Lower half of a robotic mower's dry box; all running gear hangs on it. Datum: ground under the rear axle; x left, y rearward, z up, mm.
- Lid: joint at z 165 on 3.5 sponge cord; 5 × 8 pins at (±160,-122); 4.2 screws at (±45,-412), (±109,-352), (±159,-190), (±160,-55), (±159.5,48), (±130,134), (±77,187).
- Wheel drives: Ø48 spigots at y 0, z 122; flanges at x ±162, screws ±25.5 off-axis; 9 N m.
- Front axle: beam on a Ø10 pin along y, z 145.5, from y -418, with M8 nut, 13 across flats; rocks ±5°, stopped by the lugs at (±45,-412), z 151.4.
- Cutter, y -185: bellows flange Ø107, z 128; frame screws (±46,-232), (±64,-157), (±68,-119), z 129.6; guard Ø226 below, up to z 94.
- Shell posts, M6: (±158,-290,130), (±172,82,165).
- Handle: (±77,187,113), 250 N rearward.
- Battery 100×48×76, y 12; its retainer's 4.2 screws (±36,-23), (±36,47), z 156.2; upright board 176×88, y 140.
- Floor: vent Ø12 (0,100), switch Ø19 (40,100).
- Lift sensors: (±32,-394.5,134).
- Hosed; 60,000 yearly.

A box with mountings on every side, 60,000 times a year, is injection moulded. PP with 30% glass hardly takes up water and costs less than filled nylon. The wall is 3.2 mm, and the tub's sides lean 2° so that it leaves the mould.

The floor lies at z 100 over the cutter, 6 above its guard, and drops to 75 behind it for battery and board. The cord's groove is 2.3 deep, which squeezes the cord by a third. One lid pin enters a hole and the other a slot, so their spacing need not match exactly.

The axle pin runs in a boss 21 long and again in a web behind it. Its nut sits in a pocket open to the ground, so the dry room stays closed. Two ribs tie each handle column to the rear wall over its height, so the 250 N pulls on ribs instead of bending a free post. Slides form the drive pads and the pin's boss.

The round lugs for the lid's screws and pins and the handle's columns touch the rim's flange or stand less than 1 mm off it, 0.24 at the pins. With ribs alone across the gap, one of 2.2 at each lug and two of 3 at each column, the slivers of mould steel beside them would break. So a web fills each gap over the flange's 4.4 mm: 8.6 wide at the screws' lugs, 10.6 at the pins' lugs and the columns. That is 0.4 less than their diameters, so that its sides run into the rounds.

The model, in FreeCAD:

```python
"""Lower chassis."""

import math
import FreeCAD as App
import Part
from FreeCAD import Vector

DRAFT = 1.0         # degrees, on moulded walls
SLIGHT = 0.5        # in bores
PILOT = 3.3         # for 4.2 screws in plastic
SMALL_PILOT = 2.3   # for 2.9 screws
BOSS = 8.4
GRIP = 11.5         # depth of a pilot hole


def lean(height, angle=DRAFT):
    return abs(height) * math.tan(math.radians(angle))


def both(half):
    """A whole outline from the corners of its +x half."""
    return [*half, *[(-p[0], *p[1:]) for p in reversed(half) if p[0]]]


def pairs(places):
    """Each place and its twin across the middle."""
    return [(side * p[0], *p[1:]) for p in places for side in ((1, -1) if p[0] else (1,))]


def oblong(w, h, r=0, x=0, y=0):
    return [(x + i * w / 2, y + j * h / 2, r) for i, j in ((1, -1), (1, 1), (-1, 1), (-1, -1))]


def outline(corners, z=0.0, grow=0.0):
    """A wire at height z through corners (x, y) or (x, y, radius), grown all round by grow."""
    spots = [Vector(c[0], c[1], z) for c in corners]
    ways = [b - a for a, b in zip(spots, spots[1:] + spots[:1])]
    sense = math.copysign(1, sum(p.cross(w).z for p, w in zip(spots, ways)))
    bends = []
    for k, p in enumerate(spots):
        u, v = Vector(ways[k - 1]).normalize(), Vector(ways[k]).normalize()
        turn = math.atan2(u.cross(v).z, u.dot(v))
        if abs(turn) < 1e-4:
            continue
        p = p + Vector(u.y + v.y, -u.x - v.x, 0) * (sense * grow / (1 + u.dot(v)))
        slant, r = abs(math.tan(turn / 2)), corners[k][2] if len(corners[k]) > 2 else 0
        if r:
            r = max(min(r, 0.47 * min(ways[k - 1].Length, ways[k].Length) / slant) + grow * sense * math.copysign(1, turn), 0.3)
            middle = p + (v - u).normalize() * (r * (1 / math.cos(turn / 2) - 1))
            bends.append((p - u * (r * slant), middle, p + v * (r * slant)))
        else:
            bends.append((p,))
    edges = []
    for bend, following in zip(bends, bends[1:] + bends[:1]):
        if len(bend) > 1:
            edges.append(Part.Arc(*bend).toShape())
        edges.append(Part.LineSegment(bend[-1], following[0]).toShape())
    return Part.Wire(edges)


def block(corners, z0, z1, grow=0.0, draft=DRAFT, on=App.Placement()):
    """An outline drawn out from z0 to z1, narrowing by its draft."""
    if draft:
        solid = Part.makeLoft([outline(corners, z0, grow), outline(corners, z1, grow - lean(z1 - z0, draft))], True, True)
    else:
        solid = Part.Face(outline(corners, z0, grow)).extrude(Vector(0, 0, z1 - z0))
    solid.Placement = on
    return solid


def peg(d, z0, z1, draft=DRAFT, at=(0, 0), on=App.Placement()):
    """A round boss or hole of diameter d at z0, narrowing toward z1."""
    height = abs(z1 - z0)
    if draft:
        solid = Part.makeCone(d / 2, d / 2 - lean(height, draft), height)
    else:
        solid = Part.makeCylinder(d / 2, height)
    way = App.Rotation(Vector(1, 0, 0), 0 if z1 > z0 else 180)
    solid.Placement = on * App.Placement(Vector(at[0], at[1], z0), way)
    return solid


def lead_in(d, mouth, way, at=(0, 0), on=App.Placement()):
    """A chamfer of 30 degrees at the mouth of a bore that runs along way, 1 or -1."""
    return peg(d + 1.2, mouth, mouth + 1.5 * way, 30, at, on)


def rib(a, b, thick, z0, z1, draft=0.6, on=App.Placement()):
    """A rib from a to b, thick at its root z0."""
    side = Vector(b[1] - a[1], a[0] - b[0], 0).normalize() * (thick / 2)
    return block([(p[0] + s * side.x, p[1] + s * side.y) for p, s in ((a, 1), (b, 1), (b, -1), (a, -1))], z0, z1, 0, draft, on)


UPRIGHT = App.Rotation(Vector(1, 0, 0), 90)
SIDE = App.Placement(Vector(0, 0, 0), App.Rotation(Vector(0, 0, 1), 90) * UPRIGHT)     # sketches in (y, z), drawn out along x
FRONT = App.Placement(Vector(0, 0, 0), UPRIGHT)    # sketches in (x, z), drawn out along -y
POSTS = pairs([(158, -290, 130), (172, 82, 165)])
MOUNT_STUD = (6, 18)
AXLE_Z = 122
PAD_X = 162         # the chassis's face for a motor housing
HOUSING, HOUSING_HOLES = 48, [(i * 25.5, j * 25.5) for i in (1, -1) for j in (1, -1)]
RING_SEAT = 4.4     # depth of the chassis's counterbore for the housing's O-ring
CASE = 3.2          # its wall
TUB = both([(92, -402, 25), (102, -330, 60), (148, -235, 60), (150, 62, 40), (100, 176, 25)])
TUB_DRAFT = 2
SPLIT = 165         # the halves meet here
FLOOR, LOW_FLOOR, STEP_Y = 100, 75, (-64, -40)
FLANGE, FLANGE_T = 5.5, 4.4
GROOVE = (3.8, 2.3)
GROOVE_AT = 1
RIM_LUGS = pairs([(45, -412), (109, -352), (159, -190), (160, -55), (159.5, 48), (130, 134)])
LUG_Z = 151.4
HANDLE_SCREWS, HANDLE_Z = pairs([(77, 187)]), (92, 113)     # two columns take a case screw from above and a screw of the handle from below
HANDLE_WALL, SPIGOT = 3, 7.6      # the columns' ends stand in the handle's wall
DOWELS, DOWEL = pairs([(160, -122)]), (5, 8)     # the lid's pins, at half its length: the left one in a hole, the right one in a slot
PIVOT = (0, -418, 145.5)    # the beam's pin leaves its boss here
PIN = 10
PIER_Y, PIER_WIDE, PIER_ROOF = (-397.2, -374.1, -369.9, -355), 13.3, 153.2
POST_PAD = 7.2      # a mount's nut clamps this
VENT_AT = (0, 100)
SWITCH_AT = (40, 100)
SWITCH_D = 19
LIFT_SENSORS = pairs([(32, -394.5)])
LIFT_Z = 134
HALL_FLANGE = (8, 2.5)
CUTTER_Y = -185
COLLAR_R, COLLAR_TOP = 50, 128
FRAME_Z = COLLAR_TOP + 1.6
FRAME_SCREWS = pairs([(46, CUTTER_Y - 47), (64, CUTTER_Y + 28), (68, CUTTER_Y + 66)])
BEAD, SKIRT_Z = 0.4, 120     # a bead on the collar bites into the bellows; the guide frame's skirt reaches down over the collar
BATTERY, BATTERY_Y = (100, 48, 76), 12
BATTERY_TOP = LOW_FLOOR + CASE + BATTERY[2] + 2
RETAINER_SCREWS = [(i * 36, BATTERY_Y + j * 35) for i in (1, -1) for j in (1, -1)]
BOARD = 1.6
MAIN_BOARD, MAIN_Y, MAIN_Z = (176, 88), 140, 84
CABLE_FORKS = [(-106.5, -220, 133, 11), (-106.5, -120, 134, 11), (104, -120, 147, 6)]     # x, y; floor and width of the slot


def tub(depth):
    """The lower chassis as a solid, or the room depth inside it."""
    piece = block(TUB, SPLIT, LOW_FLOOR - 5, -depth, TUB_DRAFT)
    return piece.common(block([(-450, FLOOR), (STEP_Y[0], FLOOR, 8), (STEP_Y[1], LOW_FLOOR, 8), (220, LOW_FLOOR), (220, 200), (-450, 200)], -200, 200, -depth, 0, SIDE))


def toward_tub(x, y, reach):
    """The place reach inward from a lug on the rim."""
    if abs(x) < 80:
        way = Vector(0, -y, 0)
    elif y > -300:
        way = Vector(-x, -y * 0.42 if y > 100 else 0, 0)
    else:
        way = Vector(-x, 15, 0)
    way.normalize()
    return x + way.x * reach, y + way.y * reach


def pin_bore():
    return peg(PIN + 0.15, -PIVOT[1], -PIER_Y[2] - 0.5, 0, PIVOT[::2], FRONT)


def room(y0, y1):
    return oblong(PIER_WIDE, y1 - y0, 0, 0, (y0 + y1) / 2)


inner, low, under, spigot_end = FLOOR + CASE, LOW_FLOOR + CASE, SPLIT - FLANGE_T, HANDLE_Z[1] - HANDLE_WALL + 0.2
sides = [App.Placement(Vector(0, 0, AXLE_Z), App.Rotation(Vector(0, 0, 1), 90 * side) * UPRIGHT) for side in (1, -1)]
nose = App.Placement(Vector(*PIVOT), UPRIGHT)

chassis = tub(0).fuse([block(TUB, SPLIT, under, FLANGE)])
chassis = chassis.fuse([rib(p, toward_tub(*p, 9), wide, SPLIT, under, DRAFT) for places, wide in ((RIM_LUGS, BOSS + 0.2), (DOWELS + HANDLE_SCREWS, 10.6)) for p in places])     # webs fill the gaps between the flange and its lugs and columns
chassis = chassis.fuse([peg(BOSS + 0.6, SPLIT, LUG_Z, DRAFT, p) for p in RIM_LUGS]
                       + [rib(toward_tub(*p, 1), toward_tub(*p, 12), 2.2, SPLIT, LUG_Z + 2) for p in RIM_LUGS])
chassis = chassis.fuse([peg(11, SPLIT, LUG_Z + 3, DRAFT, p) for p in DOWELS]
                       + [rib(toward_tub(*p, 1), toward_tub(*p, 12), 2.2, SPLIT, LUG_Z + 5) for p in DOWELS])
chassis = chassis.fuse([peg(BOSS + 2.6, SPLIT, HANDLE_Z[1], 0.6, p) for p in HANDLE_SCREWS]
                       + [peg(SPIGOT, HANDLE_Z[1], spigot_end, DRAFT, p) for p in HANDLE_SCREWS])
chassis = chassis.fuse([rib((x + 2.6 * k, y - 1.5), (x + 10 * k, y - 15.5), 3, SPLIT, HANDLE_Z[1], SLIGHT) for x, y in HANDLE_SCREWS for k in (1, -1)])

# ears and wells for the shell's posts
ears = [((x, y), (x - math.copysign(45, x), y + (12 if y < 0 else -16))) for x, y, _ in POSTS]
chassis = chassis.fuse([rib(*ear, 26, SPLIT, SPLIT - CASE) for ear in ears]
                       + [peg(43 if z < SPLIT else 30, SPLIT, z - CASE, DRAFT, (x, y)) for x, y, z in POSTS])
chassis = chassis.fuse([rib(*[(x, y + k) for x, y in ear], 2.2, SPLIT - 1, LUG_Z) for ear in ears for k in (-10.5, 10.5)]
                       + [peg(13, z - 1, z - POST_PAD, DRAFT, (x, y)) for x, y, z in POSTS])

# pads for the motor housings
chassis = chassis.fuse([peg(57, 144, PAD_X, 0.6, on=side) for side in sides]
                       + [peg(BOSS + 0.6, 144, PAD_X, DRAFT, p, side) for side in sides for p in HOUSING_HOLES])
chassis = chassis.fuse([rib((u * 0.7, v * 0.7), (u * 0.95, v * 0.95), 2.2, 144, PAD_X - 1, on=side) for side in sides for u, v in HOUSING_HOLES])
chassis = chassis.fuse([peg(18, -19, 0, DRAFT, on=nose)] + [rib((s * 7, 0), (s * 24, 0), 2.4, -19, -6, on=nose) for s in (1, -1)])

chassis = chassis.cut(tub(CASE))
chassis = chassis.cut(block(TUB, SPLIT, SPLIT - GROOVE[1], GROOVE_AT + GROOVE[0] / 2).cut(block(TUB, SPLIT, SPLIT - 3, GROOVE_AT - GROOVE[0] / 2, -DRAFT)))
chassis = chassis.cut([peg(PILOT, SPLIT, LUG_Z, SLIGHT, p) for p in RIM_LUGS])
chassis = chassis.cut([peg(PILOT, end, end + way * 26, SLIGHT, p) for p in HANDLE_SCREWS for end, way in ((SPLIT, -1), (spigot_end, 1))])
chassis = chassis.cut([peg(DOWEL[0] + 0.2, SPLIT, LUG_Z, SLIGHT, DOWELS[0]),
                       block(oblong(DOWEL[0] + 1.4, DOWEL[0] + 0.2, 2.4, *DOWELS[1]), SPLIT, LUG_Z, 0, SLIGHT)])
chassis = chassis.cut([peg(43 - 2 * CASE, SPLIT, z, DRAFT, (x, y)) for x, y, z in POSTS if z < SPLIT])
chassis = chassis.cut([peg(MOUNT_STUD[0] + 0.6, z - POST_PAD, z, SLIGHT, (x, y)) for x, y, z in POSTS])
chassis = chassis.cut([peg(4, z - CASE, z, DRAFT, (x, y + 15)) for x, y, z in POSTS if z < SPLIT])       # the wells drain
for side in sides:
    chassis = chassis.cut([peg(HOUSING + 0.4, 140, PAD_X, -0.5, on=side),
                           peg(HOUSING + 4, PAD_X, PAD_X - RING_SEAT, 0, on=side),
                           lead_in(HOUSING + 4, PAD_X, -1, on=side)])
chassis = chassis.cut([peg(PILOT, PAD_X, PAD_X - 13.4, SLIGHT, p, side) for side in sides for p in HOUSING_HOLES])

# the pier for the beam's pin; under the boss its front pocket opens through the wall
chassis = chassis.fuse([block(room(PIER_Y[0] + 1.6, PIER_Y[3]), PIER_ROOF + CASE, inner, CASE, -0.6)])
lintel = block(oblong(20, 12, 0, 0, PIER_Y[0] - 6), PIER_ROOF, PIVOT[2] - 10, 0, 0.6)
chassis = chassis.cut([block(room(PIER_Y[0] - 8, PIER_Y[1]), PIER_ROOF, FLOOR, 0, -0.6).cut(lintel),
                       block(room(*PIER_Y[2:]), PIER_ROOF, FLOOR, 0, -0.6)])
chassis = chassis.cut([pin_bore(), peg(PIN + 1.2, 0, -0.6, 45, on=nose)])

# the collar for the cutter's bellows
chassis = chassis.fuse([peg(2 * (COLLAR_R + 4.2), FLOOR, COLLAR_TOP, at=(0, CUTTER_Y))])
chassis = chassis.cut([peg(2 * (COLLAR_R + 0.5), FLOOR, COLLAR_TOP, at=(0, CUTTER_Y))])
bead = Part.makePolygon([Vector(COLLAR_R + r, CUTTER_Y, COLLAR_TOP + z) for r, z in ((1.2, 0), (2.6, 0), (2.3, BEAD), (1.5, BEAD), (1.2, 0))])
chassis = chassis.fuse([Part.Face(bead).revolve(Vector(0, CUTTER_Y, 0), Vector(0, 0, 1), 360)])
ways = [(x, y, Vector(x, y - CUTTER_Y, 0).normalize()) for x, y in FRAME_SCREWS]
chassis = chassis.fuse([peg(BOSS + 0.8, inner, FRAME_Z, 0.6, p) for p in FRAME_SCREWS]
                       + [rib((way.x * 53, CUTTER_Y + way.y * 53), (x + way.x * 14, y + way.y * 14), 2.2, inner, SKIRT_Z - 1.5) for x, y, way in ways])
chassis = chassis.cut([peg(PILOT, FRAME_Z, inner, SLIGHT, p) for p in FRAME_SCREWS])

# the battery's cradle and the retainer's columns
w, d, _ = BATTERY
chassis = chassis.fuse([block(oblong(w, d, 4, 0, BATTERY_Y), low, low + 20, 2.7, 0.6).cut(block(oblong(w, d, 4, 0, BATTERY_Y), low, low + 20, 0.2, -0.6))])
chassis = chassis.fuse([peg(12, low, BATTERY_TOP, DRAFT, p) for p in RETAINER_SCREWS])
chassis = chassis.cut([peg(7, LOW_FLOOR, BATTERY_TOP - GRIP - 2.5, 0.8, p) for p in RETAINER_SCREWS]
                      + [peg(PILOT, BATTERY_TOP, BATTERY_TOP - GRIP, SLIGHT, p) for p in RETAINER_SCREWS])

# slotted posts for the main board
edge = MAIN_BOARD[0] / 2
chassis = chassis.fuse([block(oblong(6.4, 7, 1, s * (edge - 0.5), MAIN_Y), low, 135, 0, SLIGHT) for s in (1, -1)]
                       + [rib((s * (edge + 1.5), MAIN_Y), (s * (edge + 14), MAIN_Y), 2.2, low, 120) for s in (1, -1)])
chassis = chassis.cut([block(oblong(8, BOARD + 0.1, 0, s * (edge - 3.9), MAIN_Y), low, 136, 0, -SLIGHT) for s in (1, -1)])
chassis = chassis.fuse([rib((x, MAIN_Y - 6), (x, MAIN_Y + 6), 2.2, low, MAIN_Z) for x in (edge - 14, 14 - edge)])

# forks that keep the cables clear of the cutter
chassis = chassis.fuse([rib((x - wide / 2 - 4, y), (x + wide / 2 + 4, y), 2.8, inner, SPLIT - 6, SLIGHT).cut(block(oblong(wide, 6, 0, x, y), z, SPLIT, 0, -DRAFT))
                        for x, y, z, wide in CABLE_FORKS])

# a boss on a rib for each lift sensor, which the front wall keeps from turning
for x, y in LIFT_SENSORS:
    boss = (x, y + HALL_FLANGE[0])
    chassis = chassis.fuse([peg(9.6, inner, LIFT_Z, 2.5, boss), rib((x, y - 4.8), boss, 2.4, inner, LIFT_Z, SLIGHT)])
    chassis = chassis.cut([peg(SMALL_PILOT, LIFT_Z, LIFT_Z - 9, SLIGHT, boss), peg(5, FLOOR, LIFT_Z - 12, 2.5, boss)])

# ribs on the floor
chassis = chassis.fuse([rib((-x, y), (x, y), 2.2, z - 1, z + 10) for x, y, z in ((96, -335, inner), (122, -280, inner), (143, -80, inner), (136, 72, low))])
chassis = chassis.fuse([rib((s * x, y0), (s * x, y1), 2.2, z - 1, z + 9) for s in (1, -1) for x, y0, y1, z in ((20, -397, -280, inner), (100, -280, -80, inner), (70, -36, 72, low))])
chassis = chassis.cut([peg(12.2, LOW_FLOOR, low, 0, VENT_AT), peg(SWITCH_D + 0.2, LOW_FLOOR, low, 0, SWITCH_AT)])

result = chassis.removeSplitter()
Part.show(result)
```
